Every gripper on this 6 kg robot bolts to the tool flange, which must follow ISO 9409-1-40-4-M6: four M6 threads on a 40 mm circle, a 50 mm spigot, a 25 mm recess, and a 6 mm pin hole on the same circle. Behind it is the last reducer's output, 34 mm across, with six M4 threads on a 23 mm circle and a centring bore 11 mm wide and 2.5 mm deep; the tool's face lies 13 mm ahead of that output, and a fixed case 62 mm across stands 1 mm behind it. The drives can twist the flange with 18 N m and bend it with 40 N m, tools are changed often in oily workshop air, a mark must show the axis's zero to a two-pin gauge, whose other pin enters a 3 mm hole in the fixed wrist's rim, 12 mm behind the output's face, and 300 flanges are made a year.

Frequent tool changes wear threads, so I take C45 steel over aluminium, turned, drilled and blackened against rust.

The flange is 63 mm across and 13 mm thick, with the standard spigot 3 mm high and the recess 6 mm deep. At the back, a 10.96 mm pilot enters the output's bore.

Six M4 screws hold it from the recess, where 7 mm of steel remains; their heads sink 4.2 mm into that. At 18 N m each carries 18 / (6 × 0.0115) = 260 N across, and bending adds at most 1.2 kN of pull. The 8 mm counterbores cut into the recess's wall, which still centres a tool on the six lands between them. To the M6 threads 2.4 mm of steel is left.

Those threads go right through for full engagement, so a tool's screws must not reach deeper than 13 mm, or they touch the case. A 3 mm hole in the rim, in line with the pin, marks zero.

The part in CadQuery (millimetres):

```python
"""Tool flange."""

import math
import cadquery as cq

WRIST_LENGTH = 90
LEAD = 0.5
PLAY = 0.04
CLEARANCE = {3: 3.4, 4: 4.5, 5: 5.5, 6: 6.6}
COUNTERBORE = {3: 6.5, 4: 8, 5: 10, 6: 11}

# The strain wave reducer that carries the flange
GEAR_6_HIGH = 6 + 1
GEAR_6_BORE = 8
GEAR_6_OUT_CIRCLE, GEAR_6_OUT_COUNT, GEAR_6_OUT_SCREW = 23, 6, 4
OUTPUT_6_PILOT = (11, 2)
NOSE_FRONT = -70
FLANGE_D, FLANGE_SPIGOT, FLANGE_RECESS, FLANGE_CIRCLE = 63, (50, 3), (25, 6), 40  # ISO 9409-1-40-4-M6
FLANGE_THICK = WRIST_LENGTH + NOSE_FRONT - GEAR_6_HIGH
DRILL_TIP = math.tan(math.radians(20))

FLANGE_STEP, FLANGE_BORE, FLANGE_PILOT = FLANGE_THICK - FLANGE_SPIGOT[1], GEAR_6_BORE, OUTPUT_6_PILOT[0] - PLAY
FLANGE_FLOOR = FLANGE_THICK - FLANGE_RECESS[1]

# Half section of (radius, height) points, with 45 degree lead-ins
FLANGE_PROFILE = [
    (FLANGE_BORE / 2, -OUTPUT_6_PILOT[1]),
    (FLANGE_PILOT / 2 - LEAD, -OUTPUT_6_PILOT[1]),
    (FLANGE_PILOT / 2, -OUTPUT_6_PILOT[1] + LEAD),
    (FLANGE_PILOT / 2, 0),
    (FLANGE_D / 2 - LEAD, 0),
    (FLANGE_D / 2, LEAD),
    (FLANGE_D / 2, FLANGE_STEP - LEAD),
    (FLANGE_D / 2 - LEAD, FLANGE_STEP),
    (FLANGE_SPIGOT[0] / 2, FLANGE_STEP),
    (FLANGE_SPIGOT[0] / 2, FLANGE_THICK - LEAD),
    (FLANGE_SPIGOT[0] / 2 - LEAD, FLANGE_THICK),
    (FLANGE_RECESS[0] / 2 + LEAD, FLANGE_THICK),
    (FLANGE_RECESS[0] / 2, FLANGE_THICK - LEAD),
    (FLANGE_RECESS[0] / 2, FLANGE_FLOOR),
    (FLANGE_BORE / 2, FLANGE_FLOOR),
]
part = cq.Workplane("XZ").polyline(FLANGE_PROFILE).close().revolve(360, (0, 0, 0), (0, 1, 0))

top = cq.Workplane("XY", origin=(0, 0, FLANGE_THICK))

# reducer screws
part = (
    part.copyWorkplane(top)
    .polarArray(GEAR_6_OUT_CIRCLE / 2, 180 / GEAR_6_OUT_COUNT, 360, GEAR_6_OUT_COUNT)
    .cboreHole(CLEARANCE[GEAR_6_OUT_SCREW], COUNTERBORE[GEAR_6_OUT_SCREW], FLANGE_RECESS[1] + 4.2)
)

# tool screws
part = part.copyWorkplane(top).polarArray(FLANGE_CIRCLE / 2, 45, 360, 4).hole(6)

# tool pin: reamed, and drilled a little deeper
pin_d, pin_depth = 6, 7
drill_d, drill_depth = pin_d - 0.2, pin_depth + 1
tool_pin = (
    cq.Workplane("XZ", origin=(FLANGE_CIRCLE / 2, 0, FLANGE_THICK))
    .polyline([
        (0, 0),
        (pin_d / 2, 0),
        (pin_d / 2, -pin_depth),
        (drill_d / 2, -pin_depth),
        (drill_d / 2, -drill_depth),
        (0, -drill_depth - drill_d / 2 * DRILL_TIP),
    ])
    .close()
    .revolve(360, (0, 0, 0), (0, 1, 0))
)

# zero hole, in line with the tool's pin
zero_d, zero_depth = 3, 4
zero_hole = (
    cq.Workplane("XY", origin=(FLANGE_D / 2, 0, FLANGE_STEP / 2))
    .polyline([
        (0, 0),
        (0, zero_d / 2),
        (-zero_depth, zero_d / 2),
        (-zero_depth - zero_d / 2 * DRILL_TIP, 0),
    ])
    .close()
    .revolve(360, (0, 0, 0), (1, 0, 0))
)

result = part.cut(tool_pin).cut(zero_hole)
```
